Closes the top of a signal tower's sounder. Sound leaves sideways just below it, and hose water must drain the same way.

Datum: the housing's upper rim, on the axis; z up.

- Housing, PC V0: rim 44.6 mm inside and 49.2 mm outside. It is cut by 24 openings, 3.6 mm wide and 2.5 mm deep, at every 15° from 0°.
- Inside, the sound chamber's plate lies at z = −2.5, 44 mm across. It must not be able to lift by more than 0.5 mm.
- A membrane 34 mm across reaches z = 0.3 and needs at least 3 mm of free air above it.
- People push the tower here with 50 N from any side.
- It is never opened again.
- −30 to +50 °C, mild soap; 30,000 a year.

Since it is never opened, I cement it. The same PC V0 as the housing bonds to it with solvent cement and moves with it in heat and cold. The rim's lands between the openings give about 85 mm² of joint, so 50 N makes only 0.6 MPa of shear.

The cap is a shallow lid, 51 mm across and 6.5 mm high, with a 2 mm top. It overhangs the housing by 0.9 mm, which sheds water outside the openings. The ceiling is 4.5 mm above the rim, leaving 4.2 mm of air over the membrane.

Six feet, 1.4 mm wide, hang from the ceiling. They stand at 7.5° and every 60° from there, so each meets a land and none blocks an opening. They centre the cap in the rim with about 0.2 mm of play, and end 0.2 mm above the chamber's plate, which therefore cannot lift out.

The top edge is rounded to 2 mm. With 1° of draft, the shape leaves a plain two-plate mould.

CAD program (FreeCAD, mm):

```python
"""Cap."""

from math import radians, tan

import FreeCAD as App
import Part
from FreeCAD import Vector

WALL = 2
DRAFT = 1
PLAY = 0.15
GAP = 0.2
CAP_R = 25.5
CAP_H = 6.5
CAP_ROUND = 2
GROOVES = 24
OUTLET_H = 2.5
CHAMBER_R = 22
FEET = 6
FOOT_W = 1.4


def lean(height, angle=DRAFT):
    return height * tan(radians(angle))


def rectangle(x, length, width, z):
    """A rectangular wire centred on (x, 0, z)."""
    a, b = length / 2, width / 2
    return Part.makePolygon([
        Vector(x - a, -b, z),
        Vector(x + a, -b, z),
        Vector(x + a, b, z),
        Vector(x - a, b, z),
        Vector(x - a, -b, z),
    ])


ceiling, inner_r = CAP_H - WALL, CAP_R - WALL - GAP
cap = Part.makeCone(CAP_R, CAP_R - lean(CAP_H), CAP_H)
top_edges = [e for e in cap.Edges if e.CenterOfMass.z > CAP_H - 0.001]
cap = cap.makeFillet(CAP_ROUND, top_edges)
cap = cap.cut(Part.makeCone(inner_r, inner_r - lean(ceiling), ceiling))

# feet centre the cap and keep the chamber in
foot_x = CHAMBER_R + PLAY - FOOT_W
foot_end = GAP - OUTLET_H
inset = 2 * lean(ceiling - foot_end)
foot = Part.makeLoft([
    rectangle(foot_x, 2 * FOOT_W - inset, FOOT_W - inset, foot_end),
    rectangle(foot_x, 2 * FOOT_W, FOOT_W, ceiling),
], True, True)
feet = [
    foot.rotated(Vector(0, 0, 0), Vector(0, 0, 1), 180 / GROOVES + i * 360 / FEET)
    for i in range(FEET)
]

result = cap.fuse(feet).removeSplitter()
Part.show(result)
```
